A rover's sprung metal wheel needs a core that joins its springs to the hub, under 640 N of wheel load and 70 N m of torque. Measured from the tread's middle plane, outward positive: 32 spring strips, 36 mm wide, lie on a 215 mm cylinder from 8 to 35 mm either side of the plane when unloaded, each held by one M5 screw at ±15 mm, sixteen evenly round each side; a 3 mm stop disc of 215.4 mm bore sits centred on the plane, with four M4 screws on a 234 mm circle, midway between strips so that its sixteen flats face the treads; and the hub's disc, 159.96 mm across, seats at 64 mm with six M4 screws on a 151 mm circle. Inside, the 140 mm hub flange starts at 52 mm and the steering parts and their lead, inward of -26 mm, reach 100 mm from the axis; eight cores are needed a year, for use in sand.

All the seats are round and share one axis, so I turn the drum from thick 6061 aluminium tube, working from both ends.

The wall is thick only where screws need it. Under the strips' screws the bore is 201 mm, which gives 7 mm of thread for M5. Beyond the threads it opens to 210 mm and leaves a 2.5 mm wall. On the steering side that also leaves 5 mm round the moving lead.

A rib 244 mm across and 6 mm thick ends at -1.5 mm, so the stop disc lies centred on the middle plane. It takes the disc's four M4 screws.

At the outer end a cone leads in to a 7 mm thick ledge at 64 mm. A 160 mm recess, 2 mm deep, centres the hub's disc there. The ledge's 142 mm opening clears the hub flange by 1 mm all round.

The model, in OpenSCAD:

```openscad
// Wheel drum.

$fn = 96;

HUB_FLANGE = [52, 60];
HUB_FLANGE_D = 140;
CAP_FLANGE_T = 4;
DRUM_D = 215;
DRUM_BORE = 210;
DRUM_LAND = 201;
DRUM_W = 104;
DRUM_RECESS = [22, 44];
CONE_END = 66;
DISC_D = 160;
DISC_PCD = 151;
RIB_D = 244;
RIB_T = 6;
STOP_T = 3;
STOP_PCD = 234;
TREADS = 16;
HOLE_X = 15;
SIDES = [-1, 1];
eps = 0.01;

CAP_SEAT = HUB_FLANGE[1] + CAP_FLANGE_T;

edge = DRUM_W / 2;
rib = -STOP_T / 2;
lip = HUB_FLANGE_D + 2;
near = DRUM_RECESS[0];
far = DRUM_RECESS[1];

module circle_of(d, count, start = 0, z = 0) {
    for (k = [0 : count - 1])
        rotate([0, 0, start + k * 360 / count])
            translate([d / 2, 0, z])
                children();
}

// The point a given distance from one spot towards another.
function toward(spot, other, distance) =
    spot + (other - spot) / norm(other - spot) * distance;

// Round piece from its half section: [diameter, z], or [diameter, z, chamfer].
module turned(points) {
    n = len(points);
    spots = [for (p = points) [p[0] / 2, p[1]]];
    outline = [
        for (k = [0 : n - 1])
            for (other = len(points[k]) > 2
                    ? [spots[(k + n - 1) % n], spots[(k + 1) % n]]
                    : [spots[k]])
                len(points[k]) > 2
                    ? toward(spots[k], other, points[k][2])
                    : other
    ];
    rotate_extrude($fn = 240)
        polygon(outline);
}

// Through hole down from the origin, open at both ends.
module drill(d, depth) {
    translate([0, 0, -depth - eps])
        cylinder(d = d, h = depth + 2 * eps);
}

difference() {
    turned([
        [DRUM_BORE, -edge],
        [DRUM_D, -edge, 0.5],
        [DRUM_D, rib - RIB_T],
        [RIB_D, rib - RIB_T, 0.5],
        [RIB_D, rib, 0.5],
        [DRUM_D, rib],
        [DRUM_D, edge - 2],
        [DISC_D + 6, CONE_END],
        [DISC_D, CONE_END, 0.4],
        [DISC_D, CAP_SEAT],
        [lip, CAP_SEAT],
        [lip, CAP_SEAT - 7],
        [DISC_D + 12, CAP_SEAT - 7],
        [DRUM_LAND, edge - 4],
        [DRUM_LAND, far],
        [DRUM_BORE, far],
        [DRUM_BORE, near],
        [DRUM_LAND, near],
        [DRUM_LAND, -HOLE_X - 6],
        [DRUM_BORE, -HOLE_X - 11]
    ]);

    for (s = SIDES)
        circle_of(DRUM_D, TREADS, z = s * HOLE_X)
            rotate([0, 90, 0])
                drill(5, 9);

    circle_of(DISC_PCD, 6, 30, CAP_SEAT)
        drill(4, 7);

    circle_of(STOP_PCD, 4, 180 / TREADS, rib)
        drill(4, RIB_T);
}
```
